- Two driven wheels share a rocking frame, which swings 3° each way on two steel pins. This part is the bearing between frame and pin.
- Frame: a steel plate 20 mm thick with a bore of Ø25.
- Pin: Ø19.9, fixed in a lug. It brings grease through a cross hole that opens inside the plate's thickness.
- The lug's flat face stands 2.2 mm from the plate, with a Ø22 pin seat in it. Play along the pin should be about 0.2 mm.
- Load across the pin: 4.5 kN, when the wheels' torque adds to the weight.
- Load along the pin: up to 3.4 kN, when the wheels push or brake at the limit of their grip. The lug's face takes it.
- Slow, small movements, many times a day, in dust.
- 400 a year.

Small swings under load never build an oil film, so the bearing needs a metal that tolerates boundary lubrication: phosphor bronze, with grease from the pin. It is turned from bar in one setting.

The sleeve fills the plate's 20 mm. Its pressure is 4,500 N / (20 × 20 mm) = 11 MPa, modest for greased bronze.

A collar, Ø32 × 2 mm, takes the push along the pin. It leaves 0.2 mm to the lug. Outside the 22 mm pin seat it bears on about 420 mm², or 8 MPa.

The outside is 25.05 mm, a press fit in the 25 mm bore. Pressing closes the 20 mm bore slightly, which still leaves running play on the 19.9 mm pin.

Both leading edges have 0.5 mm chamfers, one for pressing in and one for the pin. The bore is plain, since the pin's cross hole delivers the grease.

CAD program (CadQuery, mm):

```python
"""Rocker bush. Its collar stands on z = 0."""

import cadquery as cq

ROCKER_T = 20
BUSH_D, BUSH_BORE, BUSH_FLANGE, ROCKER_COLLAR = 25, 20, 32, 2
PRESS = 0.05
LEAD_IN = 0.5


def turn(*profile):
    """Revolves a profile of (diameter, z) about Z."""
    return (
        cq.Workplane("XZ")
        .polyline([(d / 2, z) for d, z in profile])
        .close()
        .revolve(360, (0, 0), (0, 1))
    )


d, c = BUSH_D + PRESS, LEAD_IN
result = turn(
    (BUSH_BORE, -ROCKER_T),
    (d - 2 * c, -ROCKER_T),
    (d, c - ROCKER_T),
    (d, 0),
    (BUSH_FLANGE, 0),
    (BUSH_FLANGE, ROCKER_COLLAR),
    (BUSH_BORE + 2 * c, ROCKER_COLLAR),
    (BUSH_BORE, ROCKER_COLLAR - c),
)
```
